- Job: turn a toy robot's shoulder shaft from a push rod that follows the leg.
- Datum: shaft axis, with x = 0 where the shaft's 8 mm round shank ends; +x points to the arm.
- Shaft end: a 5.4 mm square at x = 0, running 4.9 mm toward −x and tapering 0.5 degrees a side.
- Rod: 2 mm thick, centred on x = 1.8. Its 3.5 mm eye stands 8 mm from the axis, in line with the normal of one flat. The rod leans 8 degrees to the lever and, seen along x, pushes up to 24 degrees off square to it.
- A fixed rib of the torso begins at x = 3.6.
- Torque up to 0.1 N m either way, over about 15 degrees each side, at every stride.
- It goes on from the −x side, when shaft and rod already lie in the torso and there is no room for a screwdriver.
- The cell cover is fitted later. A finger of it then stands behind the lever, at x = −5.6.
- Two per robot, 200,000 a year.

With no room for a driver, the lever has to hold by being pushed on. Its square hole is 5.35 mm at the mouth and tapers like the shaft, so it is about 0.05 mm tight along the whole seat. A lead-in starts it. Acetal suits this: it gives a little under the press and slides well enough in the rod's eye, which is acetal too. The hub is 10.4 mm across and 5.1 mm deep, to spread the torque over the full square.

The rod's force is at most 0.1 N m / (8 mm × cos 24°) = 13.7 N. As the rod leans, its eye bears on an edge, at worst 3 mm from the lever's face, so the 3 mm pin sees 41 N mm, or about 15.5 MPa at its root, a quarter of acetal's yield strength. The pin is 3.3 mm long: enough for the leaning rod, and 0.3 mm short of the torso's rib, which then keeps the rod on.

Injection moulding forms pin and square in the same mould half, which keeps their distance true. The press fit may relax with time and needs an ageing test. If it slips, the cell cover's finger stops the lever after about 0.5 mm, with pin and square still engaged.

The part in OpenSCAD (millimetres):

```openscad
// Arm lever. It is pressed onto the shaft's square once arm and legs lie in the torso, and its pin then enters the rod's eye. Drawn with its pin toward +y, and with the end of the shaft's round shank, which is x = 0 in the brief, at x = -24.8.

$fn = 96;

PIN_DRAFT = 0.75;
LEAD_IN = 0.3;
ARM_LEVER = 8;
ROD_PIN_D = 3;
SHAFT_SQUARE = 5.4;
TORSO_RIB = -21.2;
LEVER_FACE = -24.8;
LEVER_HUB = 5.1;

seat = SHAFT_SQUARE - 0.05;
corner_r = 0.4;
eps = 0.01;

// A round post that stands toward -z, d across at its tip.
module post(d, root, tip, draft = PIN_DRAFT) {
    length = root - tip;
    translate([0, 0, tip])
        cylinder(h = length, r1 = d / 2, r2 = d / 2 + length * tan(draft));
}

// A straight peg with a lead-in at its tip.
module peg(d, root, tip) {
    rotate_extrude()
        polygon([
            [0, root], [d / 2, root],
            [d / 2, tip - LEAD_IN], [d / 2 - LEAD_IN, tip], [0, tip]
        ]);
}

// A square with round corners that is moved in by inset0 at the height w0 and by inset1 at w1.
module tier(size, w0, inset0, w1, inset1) {
    c = size / 2 - corner_r;
    hull()
        for (u = [-c, c], v = [-c, c])
            translate([u, v, w0])
                cylinder(h = w1 - w0, r1 = corner_r - inset0, r2 = corner_r - inset1);
}

module lever() {
    difference() {
        union() {
            translate([0, 0, LEVER_FACE - 2.5])
                linear_extrude(2.5) {
                    circle(6);
                    hull() {
                        circle(d = 5.6);
                        translate([ARM_LEVER, 0]) circle(d = 5.6);
                    }
                }
            post(10.4, LEVER_FACE - 2, LEVER_FACE - LEVER_HUB);
            translate([ARM_LEVER, 0, 0])
                peg(ROD_PIN_D, LEVER_FACE - eps, TORSO_RIB - 0.3);
        }
        // drafted seat for the shaft's square
        tier(seat, LEVER_FACE - 6, 5.7 * tan(0.5), LEVER_FACE, -LEAD_IN * tan(0.5));
        // lead-in at its mouth
        tier(seat, LEVER_FACE - LEAD_IN, 0, LEVER_FACE + LEAD_IN, -2 * LEAD_IN);
    }
}

rotate([90, 0, 90]) lever();
```
